- Lower housing of a 15 g sensor turret that plugs into a drone's back. The user pulls it off by hand, with roughly 4 to 10 N.
- Datum: pan axis; x sideways, y aft, z = 0 on the drone's collar, on which it stands.
- Collar's opening: 25 wide, from y = -22.8 to 14.8, with a slot on each side for a latch: 8.6 wide about y = -4.5, outer wall at x = ±15.1, and a catch edge below at z = -8.1.
- Servo, standing on a tray below: top of its case at z = 4.95, with a 6 mm collar on the axis. It must not lift.
- Tray: two posts at (±7, 7), top at z = -3, for 1.4 mm screws from below.
- Turntable: turns at z = 7.4 and above. A 0.8 mm lead rises to it, 6 behind the axis.
- Load: 0.5 N in a hard landing.
- 60,000 a year.

The turret must hold against 0.5 N and let go at some 6 N, so the latches are sloped on both sides. Each is a tab 8 wide and 1 thick at its end, with a 0.6 barb. The barb's back lies at 30° to the pull. To come out, a tab bends by 0.4 over about 8.5 mm, which takes about 3 N; with friction on the slope both together need about 6 N. The stress stays near 20 MPa, so the tabs can be part of the ABS moulding.

The housing is a cap, 27.6 by 40 and 7 high, with 1.2 mm walls. It leaves 0.4 under the turntable. The sides lean inward, and three steps on each, right above the tabs, give the fingers a grip.

Under the roof a ring ends 0.05 above the servo's case and keeps it down. Two long bosses reach the tray's posts, so two screws close the turret. A slot, 6 by 1.7, passes the lead.

CAD program (CadQuery, mm):

```python
"""Turret base. x and y from the pan axis; the drone's collar, z = 0 in the brief, lies at z = 68 here (COLLAR_Z)."""

import math
import cadquery as cq

WALL = 1.2
LEAST_DRAFT = 0.6
SIDES = (1, -1)
SCREW_14 = dict(d=1.4, pilot=1.1, boss=3.1)
TURRET = [(13.8, -24, 13.7), (13.8, 16, 5)]
COLLAR_Z, BAND_Z, TURRET_TOP_Z, TURRET_LEAN = 68, 69.8, 75, 3.5
CLIP_Y = -4.5
SERVO_H = 10.5
SERVO_COLLAR = 6
TRAY_Z = 61.35
TRAY_T = 1.1
TRAY_SCREW = (7, 7)
TRAY_POST_Z = 65
CLIP_TAB_W, CLIP_X, CLIP_T, CLIP_CATCH_Z, CLIP_BARB, CLIP_PLAY = 8, 14.9, 1, 59.9, 0.6, 0.2
CLIP_RAMP = CLIP_BARB / math.tan(math.radians(30))  # the barb's back slopes at 30 degrees to the pull: about 6 N on the grips take the 15 g turret off
CLIP_CREST_Z = CLIP_CATCH_Z - CLIP_RAMP * (1 - CLIP_PLAY / CLIP_BARB)
LOOP_R = 5.6


def lean(height, angle=LEAST_DRAFT):
    """What a drafted wall gives over its height."""
    return abs(height) * math.tan(math.radians(angle))


def outline(z, inset):
    """The turret's closed outline at height z, drawn in by inset."""
    (x, front, r_front), (_, back, r_back) = TURRET
    x, front, back = x - inset, front + inset, back - inset
    r_front, r_back = r_front - inset, r_back - inset
    return (
        cq.Workplane(origin=(0, 0, z))
        .moveTo(r_front - x, front)
        .lineTo(x - r_front, front)
        .tangentArcPoint((r_front, r_front))
        .lineTo(x, back - r_back)
        .tangentArcPoint((-r_back, r_back))
        .lineTo(r_back - x, back)
        .tangentArcPoint((-r_back, -r_back))
        .lineTo(-x, front + r_front)
        .tangentArcPoint((r_front, -r_front))
        .close()
        .val()
    )


def turned(x, y, *steps):
    """A round solid about an upright axis through steps (diameter, height)."""
    profile = [(0, steps[0][1]), *((d / 2, z) for d, z in steps), (0, steps[-1][1])]
    return cq.Workplane("XZ", origin=(x, y, 0)).polyline(profile).close().revolve(360, (0, 0, 0), (0, 1, 0))


def peg(x, y, d, root, tip):
    """A boss or core pin, d across at its tip and drafted toward its root."""
    return turned(x, y, (d + 2 * lean(tip - root), root), (d, tip))


def pilot(x, y, mouth, end, screw):
    """A drafted hole for a thread-forming screw, with its lead-in."""
    taper = lean(end - mouth)
    return turned(x, y, (screw["d"], mouth), (screw["pilot"] + taper, mouth + 0.3), (screw["pilot"] - taper, end))


def turret_body(wall=0):
    levels = [
        (COLLAR_Z - bool(wall), wall),
        (BAND_Z - 0.3 * wall, wall + 0.1),
        (TURRET_TOP_Z - wall, TURRET_LEAN + 0.55 * wall),
    ]
    return cq.Workplane(obj=cq.Solid.makeLoft([outline(z, inset) for z, inset in levels], True))


def loop_slot(way, z0, z1):
    """The range finder's lead slants through the base and the turntable, and lies nearly two turns round the hub between them."""
    return (
        cq.Workplane(origin=(way * 0.8, LOOP_R + 0.05 + 0.4 * way, z0))
        .rect(6, 1.7)
        .extrude(z1 - z0)
        .edges("|Z")
        .fillet(0.8)
    )


ceiling, servo_top = TURRET_TOP_Z - WALL, TRAY_Z + TRAY_T + SERVO_H
slope = (TURRET_LEAN - 0.1) / (TURRET_TOP_Z - BAND_Z)
y0, y1, catch = CLIP_Y - CLIP_TAB_W / 2, CLIP_Y + CLIP_TAB_W / 2, CLIP_CREST_Z + CLIP_RAMP

base = turret_body()
for z in (71.5, 72.9, 74.3):  # finger grips
    grip_x = TURRET[0][0] - 0.1 - (z - 0.9 - BAND_Z) * slope
    grip = cq.Workplane(origin=(9, y0 - 0.5, z - 1.1)).box(grip_x - 9, CLIP_TAB_W + 1, 1.1, centered=False)
    base = base.union(grip.mirror("YZ", union=True))
base = base.cut(turret_body(WALL))

# Latch tabs
tab = (
    cq.Workplane(origin=(CLIP_X - CLIP_T / 2, CLIP_Y, catch))
    .rect(CLIP_T, CLIP_TAB_W)
    .workplane(offset=BAND_Z - catch)
    .center(-0.19, 0)
    .rect(CLIP_T + 0.12, CLIP_TAB_W - 0.26)
    .loft(ruled=True)
)
base = base.union(tab).union(tab.mirror("YZ"))
barb = (
    cq.Workplane("XZ", origin=(CLIP_X, y1, 0))
    .polyline([
        (-CLIP_T, CLIP_CREST_Z - 1.8),
        (-0.2, CLIP_CREST_Z - 1.8),
        (CLIP_BARB, CLIP_CREST_Z - 0.2),
        (CLIP_BARB, CLIP_CREST_Z),
        (0, catch),
        (-CLIP_T, catch),
    ])
    .close()
    .extrude(CLIP_TAB_W)
)
base = base.union(barb).union(barb.mirror("YZ"))

base = base.union(peg(0, 0, SERVO_COLLAR + 2.4, ceiling + 0.2, servo_top + 0.05))  # holds the servo down
base = base.cut(turned(0, 0, (SERVO_COLLAR + 0.2, servo_top), (SERVO_COLLAR + 0.2, TURRET_TOP_Z)))
base = base.cut(loop_slot(1, ceiling - 1, TURRET_TOP_Z))

for side in SIDES:
    x, y = side * TRAY_SCREW[0], TRAY_SCREW[1]
    base = base.union(peg(x, y, SCREW_14["boss"], ceiling + 0.2, TRAY_POST_Z))
    base = base.cut(pilot(x, y, TRAY_POST_Z, TRAY_POST_Z + 4.8, SCREW_14))

result = base
```
